This wall boxes in the opening through which a wafer saw's spindle enters the wet room; 80 a year. Datum: the spindle's axis at its highest, and the bulkhead's front face. The opening spans 130 left to 82 right, 90 below to 173 above. Behind the wall, a clamp block, 56 to each side and with a hose elbow to 77 left, reaches 44 forward, and sliding seals 4.75 thick must fit before it. The wall is welded to the bulkhead, and a roof to its top, 203 above the axis; below, it is open and drips into a pan.

These pass through and sink 30.5 mm together: a 58 barrel, flat 25 below its axis, with a guard foot 24 wide reaching 43 up; an 8 pipe, 42 left and 50 up, with a lead on top; an arm 24 wide and 25 high, 102 left, underside 115 up; and, 110 left, a light guide from 68 up and cables to 148. The microscope on the arm comes back to 53 before the bulkhead, with a hose elbow 12 up; a finger needs 25 behind it. Before the wall there, a plate 3 thick, from 25 up, rides on the arm and shuts its slots. On the pipe's front end, under locked covers, a water block 18 wide comes back to 54. Spray is water and silicon slurry.

Block and seals need 44 + 4.75 mm, so the wall before the spindle stands 52 mm out, its rear face at 50. The water block on the pipe clears it by 2 mm. Carried straight across, it would leave 1 mm behind the microscope. There the wall steps back to 26 mm, which leaves 27 mm for a finger. The sliding plate starts 9 mm above the elbow, and takes none of that.

One strip of 2 mm stainless 304 makes both levels and both sides with four parallel bends. It is 296 mm high and 228 mm wide, and overlaps the opening by 8 mm at each side. Laser cutting and a press brake need no special tool, and bare 304 stands the slurry.

Each slot is as long as its passenger plus the 30.5 mm of travel and some play. The barrel's is 64 mm wide and runs to 46 mm above the axis, which lets the guard's foot dip in. The arm's is 27 mm wide, and a narrower one for guide and cables crosses it. Between the slots for barrel and pipe only 3 mm of metal is left, so that strip needs care in handling.

The model, in FreeCAD:

```python
"""Shield, in the machine's coordinates: x to the right, y to the rear, z up. The brief's datum, spindle axis and bulkhead's front face, lies at x = 10, y = 4, z = 942.88."""

import FreeCAD as App
import Part
from FreeCAD import Vector
import math


def pm(half, middle=0):
    """The two values that lie half to each side of middle."""
    return (middle - half, middle + half)


CHUCK_Z = 885
BLADE_X = 10
BLADE_LIFT, BLADE_WEAR = 30, 0.5  # a new blade over the tape; what Z has beyond that, so that a worn one still reaches tape and height sensor
Z_RANGE = (-BLADE_LIFT - BLADE_WEAR, 0)
BLADE_D = 55.56
TAPE_T = 0.1
BLADE_Z = CHUCK_Z + TAPE_T + BLADE_D / 2 + BLADE_LIFT
SHEET, PLATE = 2, 3
NOSE_D = 58
HOLDER_TOP = 115
SCOPE_X = -110
PORT_Z = 68
ARM_T = 25
ARM_W = 24
PIPE_D = 8
PIPE_AT = (-42, 50)
BODY_REAR = 7
BULKHEAD_Y = BODY_REAR - PLATE
SHIELD_X, SHIELD_Y, SHIELD_Z = (-128, 100), -48, (850, 1146)
PIPE_ROOM = 18
NICHE_X, NICHE_Y = -72, -22  # behind the microscope the shield steps back, which leaves 27 for a finger when the spindle is drawn right back
ARM_X, GUIDE_SLOT, CABLE_SLOT = SCOPE_X + 8, (6, PORT_Z - 5), (9, HOLDER_TOP + ARM_T + 11)  # room for light guide and camera's cables: width, and end over the spindle's axis; their common slot adds travel and play


def block(xs, ys, zs, r):
    """A box between limits; its edges along Y have the radius r."""
    box = Part.makeBox(xs[1] - xs[0], ys[1] - ys[0], zs[1] - zs[0], Vector(xs[0], ys[0], zs[0]))
    return box.makeFillet(r, [e for e in box.Edges if abs(e.Vertexes[0].Y - e.Vertexes[1].Y) > 1])


def folded(zs, near, far):
    """Sheet between two outlines of corners (x, y, radius), upright over zs."""
    corners = near + far[::-1]
    points = [Vector(x, y, zs[0]) for x, y, r in corners]
    sheet = Part.Face(Part.makePolygon(points + points[:1])).extrude(Vector(0, 0, zs[1] - zs[0]))
    for radius in sorted({r for x, y, r in corners if r}):
        bends = [(x, y) for x, y, r in corners if r == radius]
        edges = [e for e in sheet.Edges
                 if any(math.hypot(e.CenterOfMass.x - x, e.CenterOfMass.y - y) < 0.01 for x, y in bends)]
        sheet = sheet.makeFillet(radius, edges)
    return sheet


(left, right), rear = SHIELD_X, BULKHEAD_Y
inside, outside = SHEET, 2 * SHEET  # the inside radius is one thickness
shield = folded(
    SHIELD_Z,
    [(left, rear, 0), (left, NICHE_Y, outside), (NICHE_X, NICHE_Y, inside),
     (NICHE_X, SHIELD_Y, outside), (right, SHIELD_Y, outside), (right, rear, 0)],
    [(left + SHEET, rear, 0), (left + SHEET, NICHE_Y + SHEET, inside), (NICHE_X + SHEET, NICHE_Y + SHEET, outside),
     (NICHE_X + SHEET, SHIELD_Y + SHEET, inside), (right - SHEET, SHIELD_Y + SHEET, inside), (right - SHEET, rear, 0)])
for opening in (
    block(pm(NOSE_D / 2 + 3, BLADE_X), pm(5, SHIELD_Y), (BLADE_Z + Z_RANGE[0] - 32, BLADE_Z + 46), r=20),
    block(pm(ARM_W / 2 + 1.5, BLADE_X + ARM_X), pm(5, NICHE_Y), (BLADE_Z + HOLDER_TOP + Z_RANGE[0] - 3, BLADE_Z + HOLDER_TOP + ARM_T + 3), r=3),
    block(pm(CABLE_SLOT[0] / 2 + 1, BLADE_X + SCOPE_X), pm(5, NICHE_Y), (BLADE_Z + GUIDE_SLOT[1] + Z_RANGE[0] - 2, BLADE_Z + CABLE_SLOT[1] + 2), r=4),
    block(pm(PIPE_D / 2 + 3, BLADE_X + PIPE_AT[0]), pm(5, SHIELD_Y), (BLADE_Z + PIPE_AT[1] + Z_RANGE[0] - 8, BLADE_Z + PIPE_AT[1] + PIPE_ROOM), r=5),
):
    shield = shield.cut(opening)

result = shield.removeSplitter()
Part.show(result)
```
